Between a robot's white front shell and its dark chest panel runs an open joint with two screws in it. A trim piece is to hide them and frame the power button.

Datum: floor under the robot's centre, z up, x across.
- The trim lies on the shell's concave face. On the centre line this is 83 mm ahead of the datum at z = 337, 76 at 381 and 66 at 462; it falls back 7 mm at x = ±100.
- The shell's opening for the panel starts at z = 370 and is ±78 wide at z = 433, ±87 at 474.
- Screw wells, 9 mm across: x = ±53, z = 386.
- Button bezel: 36 mm across, at z = 350.
- A speaker grille lies below. It stops 25.3 mm from the button's centre, and along a line from z = 371 in the middle to 403 at x = ±66.
- It must come off undamaged for service. It carries no load.
- Yearly need: 2,000.

The trim is a curved horseshoe with a ring at its foot. It carries nothing, so it can be thin: 1.5 mm of ABS, injection moulded to the shell's face so that it lies flat without being forced. An edge gate feeds the ring, and the plastic runs up both legs from there.

It is taped on. Screws would show, and snap hooks would need holes in the shell; a tape that releases when stretched lets it come off whole.

Its inner edge overhangs the shell's opening by 7 mm in the middle and about 1.5 mm at z = 474, which covers the joint. At x = ±53 it reaches past the top of the screw wells, whose lower part the grille covers. To hide the wells wholly, the designers of the panel and of the frame behind it are asked to move the wells and their nuts down 1.5 mm, to z = 384.5. The trim's edge slants there and passes 4.1 mm from the centre of a well at z = 386, which leaves a sliver of the well in sight toward the middle, 0.4 mm wide, or 0.7 at the well's drafted mouth. With the well at z = 384.5 it passes 5.2 mm from the centre, 0.4 mm outside the mouth, and hides the well wholly. The trim can't grow inward instead, as the panel's skin lies close behind its edge. The legs taper to about 2.6 mm and end at z = 486.

The ring has a 37 mm hole, 0.5 mm clear of the bezel all round, and a radius of 25 mm outside. That leaves 6.5 mm of material and a 0.3 mm gap to the grille.

The part in CadQuery (millimetres):

```python
"""Surround."""

import math
import cadquery as cq

DRAFT = 0.75  # on the edges of openings, wells and trims
TAPE = 0.05  # bond line under trims and windows
SCOOP = ((172, 203), (133, 230), (111, 254), (98, 277), (90, 301), (83, 337), (76, 381), (66, 462), (57, 514), (48, 556))
SCOOP_CROWN = 7  # how far the scoop falls back 100 from the centre line
TRIM = 1.5
GRILLE_EDGE = ((0, 233), (26, 236), (45, 247), (57, 269), (63, 300), (71, 345), (81, 402), (87, 445), (91, 490))
GRILLE_TOP = ((0, 371), (28, 373), (50, 384), (66, 403))
SURROUND_EDGE = ((0, 377), (24, 378), (43, 384), (60, 400), (75, 433), (85, 474), (92, 510))
SURROUND_TOP = 486
POWER_Z, POWER_D, POWER_RING_R = 350, 36, 25


def tan(degrees):
    return math.tan(math.radians(degrees))


def closed(edge, *corners):
    """An edge shut by straight lines from its end, by way of the corners, to its start."""
    points = [edge.endPoint(), *corners, edge.startPoint()]
    return cq.Wire.assembleEdges([edge, *(cq.Edge.makeLine(p, q) for p, q in zip(points, points[1:]))])


def scoop(inset=0.0):
    """All that lies behind the scoop, the concave face of the front shell."""
    line, wires = cq.Edge.makeSpline([cq.Vector(0, -y, z) for y, z in SCOOP]), []
    points = []
    for k in range(15):
        way = line.tangentAt(k / 14)
        points.append(line.positionAt(k / 14) + cq.Vector(0, way.z, -way.y) * inset)
    for x in (-190, 0, 190):
        back = cq.Vector(x, SCOOP_CROWN * (x / 100) ** 2, 0)
        face = cq.Edge.makeSpline([p + back for p in points])
        wires.append(closed(
            face,
            cq.Vector(x, 20 + inset, face.endPoint().z),
            cq.Vector(x, 20 + inset, 150 - inset),
            cq.Vector(x, -260, 150 - inset),
        ))
    return cq.Workplane(obj=cq.Solid.makeLoft(wires))


def grown(points, by):
    """The points of an outline, each moved square to it: to the right of its run for a positive distance."""
    params = [0.0]  # chord lengths
    for p, q in zip(points, points[1:]):
        params.append(params[-1] + math.dist(p, q))
    line, out = cq.Edge.makeSpline([cq.Vector(x, z, 0) for x, z in points], parameters=params), []
    for (x, z), u in zip(points, params):
        way = line.tangentAt(u, mode="parameter")
        out.append((x + way.y * by, z - way.x * by))
    return out


def mirrored(half):
    return [(-x, z) for x, z in half[:0:-1]] + list(half)


def outline_body(half, span, draft=DRAFT):
    """A prism along y with a mirrored outline, shut by its chord; it widens toward the front."""
    wires = []
    for y in span:
        outline = grown(mirrored(half), (y - 80) * tan(draft))
        wires.append(closed(cq.Edge.makeSpline([cq.Vector(x, -y, z) for x, z in outline])))
    return cq.Workplane(obj=cq.Solid.makeLoft(wires, True))


def under_cloth():
    """The room of the cloth grille: under the surround's lower edge, and outside the ring round the power button."""
    top = GRILLE_TOP[-1][1]
    return (
        cq.Workplane("XY", origin=(0, -190, 200))
        .box(240, 160, top - 200, centered=(True, False, False))
        .cut(outline_body((*GRILLE_TOP, (76, 425)), span=(20, 200)))
        .cut(ring_body())
    )


def ring_body():
    flare = [(POWER_RING_R + dx, dz) for dx, dz in ((-0.3, -2), (3, 20), (14, 31))]
    return (
        cq.Workplane("XZ", origin=(0, -20, POWER_Z))
        .polyline([*flare, *((-x, z) for x, z in flare[::-1])])
        .close()
        .extrude(180)
        .edges("|Y")
        .edges(">>Z[-2]")
        .fillet(9)
        .union(cq.Workplane("XZ", origin=(0, -20, POWER_Z)).circle(POWER_RING_R).extrude(180))
    )


trim = (
    outline_body(GRILLE_EDGE, span=(35, 160))
    .intersect(scoop(-TRIM - TAPE))
    .cut(scoop(-TAPE))
    .cut(outline_body(SURROUND_EDGE, span=(20, 130), draft=-DRAFT))
    .cut(under_cloth())
    .cut(
        cq.Workplane("XY", origin=(0, -120, SURROUND_TOP))
        .box(240, 120, 600 - SURROUND_TOP, centered=(True, False, False))
    )
    .cut(cq.Workplane("XZ", origin=(0, -60, POWER_Z)).circle((POWER_D + 1) / 2).extrude(40))
)

result = trim
```
